This piece closes a ball valve's body and joins it to 28 mm copper tube (EN 1057) by a press tool squeezing a 28 x 3 O-ring; an unpressed joint must leak on filling. Measured along the pipe from the ball's centre, the body offers a stop face at 19 mm, a lead-in narrowing from 37.6 mm there to a 36.4 mm bore from 17.3 to 15.2 mm for a 33.5 x 1.5 O-ring, and an M36 x 1.5 thread from 15.2 to 6 mm; the piece also backs a 27 mm seat ring at 15.5 mm, round a 20 mm port, and clears the 33 mm ball. It sees 16 bar, 24 on test, may reach 80 mm from the centre and 50 mm across, is tightened by spanner, and is made 20,000 times a year.

Phosphor bronze, sand cast over a core and turned from both ends, leaves the 39 mm hexagon and the flange's 45 mm rim as cast. Its turned face stops on the body, which sets the seat's position.

Behind the thread, a 34 mm relief squeezes the body O-ring by 20%, and a 36.3 mm land keeps it in place.

The socket is bored 28.2 mm and 24 mm deep, with a 1.65 mm wall: 2.4 × 28.2/(2 × 1.65) = 21 MPa on test. A 37.5 mm bead leaves 1.85 mm of metal over the press ring's groove.

The ring already touches the tube before pressing, so it could hide a forgotten joint. A notch made with a 4 mm ball cutter goes 0.4 mm below the groove's floor and runs out toward the mouth, giving water a way past the ring. The jaws are meant to close it; both are to be tested. The notch also thins the metal to 0.87 mm at the bead's foot, on the mouth side, so the pressed samples are to be checked there for cracks.

CAD program (OpenSCAD, mm):

```openscad
// End piece.

$fn = 96;
eps = 0.01;

LENGTH = 119;
PLAY = 0.05;  // comes off machined pieces that run or slip in
PORT_D = 20;
SEAT_D = 27;
SEAT_FRONT = 11;
SEAT_BACK = 15.5;
POCKET_X = SEAT_FRONT + 0.5;
JOINT_X = -19;
THREAD_D = 36;
SPIGOT_END = -8.7;
RELIEF_D = 34;
RELIEF_W = 2.3;
LAND_W = 1.5;
GLAND_D = 36.4;
GLAND_DEPTH = LAND_W + RELIEF_W;
FACE_X = 53.5;
SOCKET_X = FACE_X - LENGTH;
SOCKET_D = 31.5;
// for 28 mm tube to EN 1057
TUBE_BORE = 28.2;
TUBE_DEPTH = 24;
TUBE_STOP_D = 25;
BEAD_D = 37.5;
BEAD_X = -55.4;
BEAD_R = 3.5;
BEAD_FLANK = 60;
RING_GROOVE_D = 33.8;
RING_GROOVE_W = 3.8;
RING_GROOVE_R = 1.4;
// a notch past the ring: the joint leaks on test until it is pressed
BYPASS_D = 4;
BYPASS_DEPTH = 0.4;
// it runs out toward the mouth
BYPASS_X = BEAD_X - 0.3;
BYPASS_LEAN = 42;
SHOULDER_D = 35;
SHOULDER_X = -37.8;
END_HEX = 39;
END_HEX_CORNERS = 43;
END_HEX_X = -35.5;
FLANGE_D = 45;
FLANGE_X = -22;
FUNNEL_X = [-30, -20];  // from the tube's bore down to the port
BEAD_CROWN = BEAD_R * tan(BEAD_FLANK / 2) + 0.1;
BEAD_FOOT = BEAD_CROWN + (BEAD_D - SOCKET_D) / 2 / tan(BEAD_FLANK);

// Section points are [x, radius] or [x, radius, corner rounding].
SOCKET = [
    [SOCKET_X, SOCKET_D / 2 - 0.3],
    [SOCKET_X + 0.3, SOCKET_D / 2],
    [BEAD_X - BEAD_FOOT, SOCKET_D / 2, 1.2],
    [BEAD_X - BEAD_CROWN, BEAD_D / 2, BEAD_R],
    [BEAD_X + BEAD_CROWN, BEAD_D / 2, BEAD_R],
    [BEAD_X + BEAD_FOOT, SOCKET_D / 2, 1.2],
    [SHOULDER_X, SOCKET_D / 2, 1.2],
    [SHOULDER_X, SHOULDER_D / 2]
];
SOCKET_BORE = [
    [SOCKET_X, TUBE_BORE / 2 + 0.4],
    [SOCKET_X + 0.8, TUBE_BORE / 2],
    [SOCKET_X + TUBE_DEPTH, TUBE_BORE / 2],
    [SOCKET_X + TUBE_DEPTH, TUBE_STOP_D / 2],
    [FUNNEL_X[0], TUBE_STOP_D / 2],
    [FUNNEL_X[1], PORT_D / 2]
];
SPIGOT = [
    [SPIGOT_END, THREAD_D / 2 - 1],
    [SPIGOT_END - 1, THREAD_D / 2],
    [JOINT_X + GLAND_DEPTH, THREAD_D / 2],
    [JOINT_X + GLAND_DEPTH, RELIEF_D / 2],
    [JOINT_X + LAND_W, RELIEF_D / 2],
    [JOINT_X + LAND_W, GLAND_D / 2 - PLAY],
    [JOINT_X, GLAND_D / 2 - PLAY],
    [JOINT_X, FLANGE_D / 2]
];
SPIGOT_BORE = [
    [SPIGOT_END, SEAT_D / 2 + 1.5],
    [-POCKET_X, SEAT_D / 2],
    [-SEAT_BACK, SEAT_D / 2],
    [-SEAT_BACK, PORT_D / 2]
];

function reversed(list) = [for (i = [len(list) - 1 : -1 : 0]) list[i]];
function xy(p) = [p[0], p[1]];
function unit(v) = v / norm(v);

// The arc that rounds a corner, as points.
function rounded(before, corner, after, radius) =
    let (
        back = unit(before - corner),
        ahead = unit(after - corner),
        half = acos(back * ahead) / 2,
        centre = corner + unit(back + ahead) * radius / sin(half),
        start = corner + back * radius / tan(half) - centre,
        sweep = sign(cross(ahead, back)) * (180 - 2 * half),
        steps = ceil($fn * abs(sweep) / 360)
    )
    [for (i = [0 : steps])
        let (a = sweep * i / steps)
        centre + [start[0] * cos(a) - start[1] * sin(a),
                  start[0] * sin(a) + start[1] * cos(a)]];

// A closed line through the points, with its corners rounded.
function outline(points) =
    [for (i = [0 : len(points) - 1])
        each len(points[i]) == 2
            ? [points[i]]
            : rounded(xy(points[i - 1]), xy(points[i]),
                      xy(points[(i + 1) % len(points)]), points[i][2])];

// A shape turned about X from half of its section.
module turned(points) {
    rotate([0, 90, 0])
        rotate_extrude()
            polygon([for (p = outline(points)) [p[1], p[0]]]);
}

module end_hex() {
    intersection() {
        translate([END_HEX_X, 0, 0])
            rotate([0, 90, 0])
                cylinder(d = END_HEX / cos(30), h = JOINT_X - END_HEX_X, $fn = 6);
        turned([
            [END_HEX_X, 0],
            [END_HEX_X, END_HEX / 2 - 1],
            [END_HEX_X + 1.5, END_HEX_CORNERS / 2, 2],
            [JOINT_X, END_HEX_CORNERS / 2],
            [JOINT_X, 0]
        ]);
    }
}

module body() {
    turned([
        [SOCKET_X, 0],
        each SOCKET,
        [FLANGE_X - 1, SHOULDER_D / 2],
        [FLANGE_X, FLANGE_D / 2, 0.8],
        each reversed(SPIGOT),
        [SPIGOT_END, 0]
    ]);
}

module bore() {
    turned([
        [SOCKET_X - eps, 0],
        [SOCKET_X - eps, SOCKET_BORE[0][1]],
        each SOCKET_BORE,
        each reversed(SPIGOT_BORE),
        [SPIGOT_END + eps, SPIGOT_BORE[0][1]],
        [SPIGOT_END + eps, 0]
    ]);
}

module groove() {
    turned([
        [BEAD_X - RING_GROOVE_W / 2, 0],
        [BEAD_X - RING_GROOVE_W / 2, RING_GROOVE_D / 2, RING_GROOVE_R],
        [BEAD_X + RING_GROOVE_W / 2, RING_GROOVE_D / 2, RING_GROOVE_R],
        [BEAD_X + RING_GROOVE_W / 2, 0]
    ]);
}

module bypass() {
    translate([BYPASS_X, 0, (BYPASS_D - RING_GROOVE_D) / 2 - BYPASS_DEPTH])
        rotate([0, BYPASS_LEAN - 90, 0])
            hull() {
                sphere(d = BYPASS_D);
                cylinder(d = BYPASS_D, h = TUBE_BORE / 2);
            }
}

difference() {
    union() {
        end_hex();
        body();
    }
    bore();
    groove();
    bypass();
}
```
